Grippers bolt to this end piece of a robot arm for 30 kg loads through ISO 9409-1-80-6-M8: six M8 threads on Ø80, a Ø50 H7 recess and a Ø8 H7 dowel hole on the same circle. On the arm's side it takes a Ø101 h7 spigot, 17 mm long, with twelve radial M5 threads 8.5 mm from the seam, the first 15° from a Ø4 dowel at 45 mm radius. A rubber band, 1.5 mm thick, covers these screws and lies flush with the arm's Ø116 housing, against which the end piece turns at the seam. Inside it must hold a Ø66 circuit board with three M3 screws on Ø58, and the cable coil behind that. An eight-pin socket looks out sideways. It has an M10 thread and a Ø12 collar, goes in from inside with its lead on, and is held by a Ø14 ring nut from outside. Up to 200 N m pass through. Make 60 a year, for IP54.

Round, precise and few: I turn it from 6061-T6 bar and mill the side. The body is Ø116 × 40 beyond the spigot's seat, with a Ø113 sleeve and countersunk radial holes round the spigot.

At 200 N m the worst M8 sees 4 × 200 / (6 × 0.08) = 1.7 kN, and 12 mm of engagement carries that. Their drilled holes run up beside the Ø68 board room, so they don't add their full depth to the flange's length. The board lies on a ledge over a Ø52 hollow that leaves room under it. A 4 mm web then closes the centre above the tool recess.

For the socket I mill a flat on the side and sink a Ø17 well 10 mm into it, wide enough for the ring nut. A 24 mm wide bay inside lets socket and lead come in from behind, and leaves a 3.5 mm wall for the collar to seal on.

CAD program (build123d, mm):

```python
"""Tool flange."""

import math
from types import SimpleNamespace
from build123d import *

BAND = 17
SEAM_GAP = 0.5  # between a turning housing and the sleeve and band of its neighbour
EDGE_BREAK = 0.4  # on every cut edge that a hand meets; drawn on rims and holes, and left to the programs on free-form outlines
TOOL_LENGTH = 40
TOOL_PCD, TOOL_THREAD, TOOL_HOLES, TOOL_RECESS_D, TOOL_RECESS, TOOL_DOWEL = 80, 8, 6, 50, 6, 8  # ISO 9409-1-80-6-M8
TOOL_DOWEL_DEPTH = 10
SMALL_SCREW = (3, 8)
TOOL_FLAT = 55.5
TOOL_SOCKET_Z = -38
TOOL_SOCKET_WELL = 17
TOOL_SOCKET_SINK = 10
TOOL_SOCKET_HOLE = 10.2
TOOL_SOCKET_WALL = 3.5
TOOL_BAY_W, TOOL_BAY_Z, TOOL_BAY_CORNER = 24, -45, 6  # the socket goes in from a bay of the board's room
TOOL_ROOM_D = 68
TOOL_BOARD_Z = -43
TOOL_SUMP_D = 52
TOOL_SUMP_Z = -47
TOOL_BOARD_PCD = 58
GEAR_PILOT = 4
PLATE_T = 4.76
SINK_T = 6.35
STANDOFF = 8
BOARD_T = 1.6
DOWEL_PLAY = 0.1  # round a dowel's free end: the spigot centres a link, and the dowel only clocks it
HEAD_SINK = 0.4
SEAL_SHOULDER, BEARING_LIP, WAVE_RECESS = 3, 1.5, 2  # SEAL_SHOULDER: from the shaft seal to the front bearing
CARRIER_ENGAGED = 4.5
TRACK_GAP = 0.5
READ_GAP = 3
TUBE_BEARING_IN = 2.5
GRIP_WEB = 1.5
SHELL_GAP = 0.8
PITCH = {2.5: 0.45, 3: 0.5, 4: 0.7, 5: 0.8, 6: 1, 8: 1.25, 10: 1.5, 14: 2}
CLEARANCE = {3: 3.4, 4: 4.5, 5: 5.5, 6: 6.6, 8: 9, 10: 11, 14: 15.5}
SUNK_HEAD = {3: (6.72, 2), 4: (8.96, 2.5), 5: (11.2, 3), 6: (13.44, 4)}  # ISO 10642: head, key


class Joint:
    """One size of joint. The places along its axis follow from the lengths of its parts."""

    def __init__(self, **sizes):
        self.__dict__.update(sizes)
        self.ring_end = self.gear_seat + self.ring
        self.boss_end = self.race_end + 4
        self.wall_z = self.gear_end + GEAR_PILOT
        self.seal_z = self.gear_end + 0.5
        self.seal_end = self.seal_z + self.shaft_seal[2]
        self.bearing_z = self.seal_end + SEAL_SHOULDER
        self.bearing_end = self.bearing_z + self.front_bearing[2]
        self.carrier_z = self.bearing_z - (self.carrier_screw[1] - CARRIER_ENGAGED)
        self.carrier_d, self.carrier_pcd = self.front_bearing[1] + 15, self.front_bearing[1] + 8
        self.winding_z = self.bearing_end + BEARING_LIP + 1
        self.stack_z = self.winding_z + self.end_turns
        self.winding_end = self.stack_z + self.stack + self.end_turns
        self.rear_z = self.winding_end + 1
        self.motor_end = self.rear_z + 2
        self.rear_end = self.rear_z + self.rear_t
        self.brake_end = self.rear_end + self.brake_t
        self.wave_end = self.gear_end - 1
        self.wave_z = self.wave_end - self.wave
        self.shaft_z, self.shaft_end = self.wave_end - WAVE_RECESS, self.brake_end + TRACK_GAP + self.track_h
        self.track_z = self.shaft_end + TRACK_GAP + self.track_h
        self.plate_z = self.track_z + READ_GAP
        self.spacer = round(self.plate_z - self.rear_end)
        self.tube_d, self.tube_end = self.tube_bearing[0], self.plate_z + TUBE_BEARING_IN
        self.tube_flat = self.tube_d / 2 + 0.2
        # With a heat sink of its own, the board stands on that, and not on the reader's plate.
        self.drive_z, self.plate_t, self.grip_web = (self.deck_z, PLATE_T, SINK_T) if self.sink_d else (self.plate_z, SINK_T, GRIP_WEB)
        self.drive_end, self.board_z = self.drive_z + SINK_T, self.drive_z + STANDOFF
        # A plate with an ear lies over its ledge; one that is too wide for the cap end comes with the cartridge, and lies under its ledges.
        self.ledge_z = self.drive_z - SHELL_GAP if self.ear else self.drive_end + SHELL_GAP
        self.shoulder_bore = self.motor_d + 1


def polar(r, angle):
    return r * math.cos(math.radians(angle)), r * math.sin(math.radians(angle))


def plug_size(piece, size, wire_z, pins=0, pitch=0, drill=0, row=0, tabs=0):
    """A plug in its board socket: (width, length, height), the height of its wires, the pins that pass the board `row` behind its wire face,
    and the tabs that pass it so far ahead of the pins."""
    return SimpleNamespace(piece=piece, size=size, wire_z=wire_z, pins=pins, pitch=pitch, drill=drill, row=row, tabs=tabs)


def strand(d, colour, x, y=0):
    return SimpleNamespace(d=d, colour=colour, x=x, y=y)


def loose_strands(name, power_d, colours, xs, loop):
    """Two power wires and the bus in a row, with a stop wire on each side of the bus. `loop` is the outside of their clip."""
    power = [strand(power_d, colour, x) for colour, x in zip(colours, xs)]
    stops = [strand(STOP_D, colour, xs[2], side * STOP_ASIDE) for colour, side in (("yellow", 1), ("pink", -1))]
    return SimpleNamespace(name=name, strands=[*power, strand(BUS_D, "violet", xs[2]), *stops], bend=math.ceil(2 * BEND * power_d) / 2, loop=loop)


XT30, MR30 = plug_size("Wrist harness plug", (11, 24, 5.5), 2.7, 2, 5, 1.9, 22, 10), plug_size("Wrist motor plug", (13, 24, 5.5), 2.7, 3, 3.5, 1.9, 22, 10)
CONTROL_PLUG = plug_size("Control plug", (12.5, 12, 6), 2.8, pitch=1.5)
BEND, BUS_D, STOP_D, STOP_ASIDE = 3.15, 2.2, 1.2, 2.5  # BEND: a cable's radius in diameters
LIGHT = loose_strands("Light", 2.2, ("red", "black"), (-3.4, -0.4, 2.8), 12)
WRIST_BOARD = SimpleNamespace(
    name="Wrist", d=85, hole=16, pcd=77, pad=(12, 7, 2), bridges=[(-22.5, 17, 180), (-13, 25, 180), (-22, -17, 0)], notches=[],
    plugs=dict(shaft=(XT30, -1.5, -15, 90), branch=(XT30, 1, 41.5, 90), motor=(MR30, -42, 0, 180),
               shaft_control=(CONTROL_PLUG, 27, 0, 180), branch_control=(CONTROL_PLUG, 15.5, 37, 90)),
    lead_angle=25, signal_r=41, rise=dict(branch=48.5, branch_control=46, motor=47, signal=49.2), shaft_wires=LIGHT, branch_wires=LIGHT)
WRIST = Joint(
    name="Wrist", od=116, wall=4.5, length=151, branch_z=75, branch=68, blend=67, branch_rim=10,
    slant=21, slant_z=110, cap_top_d=111, cap_edge=17, cap_wall=2.2, inset_d=66, inset=3, inset_blend=3, cap_pcd=96, cap_screw=(3, 8), mouth_d=106,
    deck_z=130, lugs=[(45, 10), (135, 10), (225, 35), (315, 35)], lug_r=48, lug_m=3, ledges=[110], ledge_r=41.5, ledge_d=105.5, ear=True,
    sleeve_d=113, spigot_d=101, spigot=17, throat_d=80, seam_z=-8.5, seam_screw=(5, 16), seam_screws=12, dowel=(4, 10), dowel_r=45,
    lip_seal=(95, 110, 6), web_d=62, web_z=-11, output_d=64, output_pcd=42, output_screw=(8, 20),
    gear=25, ratio=100, gear_d=107, gear_body=85, gear_flange=10, gear_seat=32, gear_end=44, ring=18, race_end=18, rollers=(64, 9, 3.6),
    gear_pcd=96, gear_screw=(5, 20), gear_screws=10, spline_d=63, pilot_d=69, wave=10, wave_pcd=26, wave_screw=(3, 16),
    motor_d=85, stator_d=68, gap_d=42, rotor_bore=33, stack=22, end_turns=4, tie_pcd=77, tie_bolt=(4, 65), rear_t=9,
    shaft_seal=(32, 42, 4), front_bearing=(35, 47, 7), rear_bearing=(30, 42, 7), tube_bearing=(15, 21, 4), bearings=("6807", "6806", "6702"),
    shaft_bore=20, hub_d=29, hub_flats=27, tail_d=26.5, spring_gap=1, washer=(0.6, 4, 0.6), snap_groove=33.9, carrier_screw=(3, 8),
    tube_seal=(18, 24, 3), tube=(19.05, 3.175), ring_seat=16.5, grip=(15, 13), guard=(12, 14, 20), coil=(26, -25),
    brake_d=58, brake_t=13, brake_pcd=51, brake_screw=(3, 20), phase_wire=1.6, lead_r=30.9,
    track_d=43, output_track_d=33, track_h=4, set_screw=(2.5, 5),
    plate_screw=(3, 12), spacer_pcd=75, plate_d=85, plate_notches=[], board=WRIST_BOARD, sink_d=0,
    motor_nm=1.35, motor_kt=0.17, brake_nm=2, tilt_nm=156, rated=100, peak=200,
    grams=dict(outer=600, inner=340, flex=60, spline=290, wave=210, stator=370, rotor=100, brake=190, disc=30, front=29, rear=24, tube=4))
TOOL_FACE, TOOL_FLAT_END = -BAND - TOOL_LENGTH, -BAND - 2


def chamfered(profile):
    """The corners of a turned section (diameter, z); a third number is a chamfer on that corner."""
    corners = []
    for before, (d, z, *chamfer_size), after in zip(profile[-1:] + profile[:-1], profile, profile[1:] + profile[:1]):
        for other in (before, after) if chamfer_size else ():
            step = chamfer_size[0] / math.hypot((other[0] - d) / 2, other[1] - z)
            corners.append((d + (other[0] - d) * step, z + (other[1] - z) * step))
        if not chamfer_size:
            corners.append((d, z))
    return corners


def turned(profile):
    with BuildPart() as body:
        with BuildSketch(Plane.XZ) as section:
            Polygon(*[(d / 2, z) for d, z in chamfered(profile)], align=None)
        revolve(section.sketch, Axis.Z)
    return body.part


def ring(bore, outside, z0, z1):
    return turned([(bore, z0), (outside, z0), (outside, z1), (bore, z1)])


def radial(d, z, angle):
    """A place on a round face, with its +z pointing outward."""
    return Rot(0, 0, angle) * Pos(d / 2, 0, z) * Rot(0, 90, 0)


def circle_of(pcd, count, z, start=0, up=True):
    """Places on a bolt circle. A place's +z points out of the hole, which is where a screw's head sits."""
    return [Pos(*polar(pcd / 2, start + 360 * k / count), z) * Rot(0 if up else 180, 0, 0) for k in range(count)]


def cut(tool, places=(Location(),)):
    add([place * tool for place in places], mode=Mode.SUBTRACT)


def tap_depths(m, engaged):
    """Depth of the thread and of its drilled hole for a screw that goes in so far."""
    thread = math.ceil(2 * (engaged + 1.6 * PITCH[m])) / 2
    return thread, thread + math.ceil(4 * PITCH[m]) / 2


def tap_drill(m):
    return round(m - PITCH[m] + 0.001, 1)


def drilled(d, depth):
    return turned([(0, 1), (d, 1), (d, -depth), (0, -depth - 0.3 * d)])


def tapped(m, engaged):
    thread, hole = tap_depths(m, engaged)
    return turned([(0, 1), (m, 1), (m, -thread), (tap_drill(m), -thread), (tap_drill(m), -hole), (0, -hole - 0.3 * tap_drill(m))])


def through(d, depth):
    return ring(0, d, -depth - 0.5, 0.5)


def broken_mouth(d):
    """Takes the edge off a hole in the face z = 0."""
    return turned([(0, 0.2), (d + 2 * EDGE_BREAK + 0.4, 0.2), (d - 0.4, -EDGE_BREAK - 0.2), (0, -EDGE_BREAK - 0.2)])


def sunk_mouth(m):
    return SUNK_HEAD[m][0] + 2 * HEAD_SINK


def countersunk(m, depth):
    mouth = sunk_mouth(m)
    return turned([(0, 0.2), (mouth + 0.4, 0.2), (CLEARANCE[m], (CLEARANCE[m] - mouth) / 2), (CLEARANCE[m], -depth - 1), (0, -depth - 1)])


def dowel_hole(j):
    return drilled(j.dowel[0] + DOWEL_PLAY, j.dowel[1] / 2 + 1)


def seam_places(j, d):
    """The ring of radial screws in a seam, at diameter d."""
    return [radial(d, j.seam_z, 360 * (k + 0.5) / j.seam_screws) for k in range(j.seam_screws)]


def sleeve(j, band, at=Location()):
    """The socket of a link for an output flange: H7 bore with a shoulder, a dowel hole and countersunk radial holes under the band."""
    add(at * turned([(j.throat_d, -band), (j.sleeve_d, -band), (j.sleeve_d, -SEAM_GAP, 0.3), (j.throat_d, -SEAM_GAP)]))
    cut(turned([(0, -j.spigot), (j.spigot_d, -j.spigot), (j.spigot_d, -SEAM_GAP - 0.5), (j.spigot_d + 2, 0), (0, 0)]), [at])
    cut(countersunk(j.seam_screw[0], (j.sleeve_d - j.spigot_d) / 2), [at * place for place in seam_places(j, j.sleeve_d)])
    cut(dowel_hole(j), [at * Pos(j.dowel_r, 0, -j.spigot)])


TOOL_SOCKET = Pos(-TOOL_FLAT + TOOL_SOCKET_SINK, 0, TOOL_SOCKET_Z) * Rot(0, -90, 0)
TOOL_BAY_X = TOOL_SOCKET.position.X + TOOL_SOCKET_WALL


def tool_board_places(z):
    return circle_of(TOOL_BOARD_PCD, 3, z, 0)


def tool_flange_profile():
    """Below the sleeve."""
    return [(0, TOOL_FACE + TOOL_RECESS), (TOOL_RECESS_D, TOOL_FACE + TOOL_RECESS), (TOOL_RECESS_D, TOOL_FACE, 0.5), (WRIST.od, TOOL_FACE, 1), (WRIST.od, -BAND),
            (TOOL_ROOM_D, -BAND, 0.5), (TOOL_ROOM_D, TOOL_BOARD_Z), (TOOL_SUMP_D, TOOL_BOARD_Z), (TOOL_SUMP_D, TOOL_SUMP_Z), (0, TOOL_SUMP_Z)]


def tool_places():
    return circle_of(TOOL_PCD, TOOL_HOLES, TOOL_FACE, 180 / TOOL_HOLES, up=False)


TOOL_DOWEL_PLACE, TOOL_WELL_MOUTH = Pos(TOOL_PCD / 2, 0, TOOL_FACE) * Rot(180, 0, 0), TOOL_SOCKET * Pos(0, 0, TOOL_SOCKET_SINK)

with BuildPart() as part:
    add(turned(tool_flange_profile()))
    with Locations((-TOOL_FLAT, 0, TOOL_FLAT_END)):
        Box(10, WRIST.od, TOOL_LENGTH, align=(Align.MAX, Align.CENTER, Align.MAX), mode=Mode.SUBTRACT)
    sleeve(WRIST, BAND)
    cut(tapped(TOOL_THREAD, 1.5 * TOOL_THREAD), tool_places())
    cut(drilled(TOOL_DOWEL, TOOL_DOWEL_DEPTH), [TOOL_DOWEL_PLACE])
    cut(tapped(SMALL_SCREW[0], SMALL_SCREW[1] - BOARD_T), tool_board_places(TOOL_BOARD_Z))
    cut(ring(0, TOOL_SOCKET_WELL, 0, TOOL_SOCKET_SINK + 1), [TOOL_SOCKET])
    cut(through(TOOL_SOCKET_HOLE, TOOL_SOCKET_WALL), [TOOL_SOCKET])
    for d, places in ((TOOL_THREAD, tool_places()), (TOOL_DOWEL, [TOOL_DOWEL_PLACE]), (TOOL_SOCKET_WELL, [TOOL_WELL_MOUTH])):
        cut(broken_mouth(d), places)
    with BuildSketch(Plane.XY.offset(TOOL_BAY_Z)), Locations((TOOL_BAY_X, 0)):
        RectangleRounded(TOOL_ROOM_D / 2, TOOL_BAY_W, TOOL_BAY_CORNER, align=(Align.MIN, Align.CENTER))
    extrude(amount=-TOOL_BAY_Z, mode=Mode.SUBTRACT)

result = part.part
```
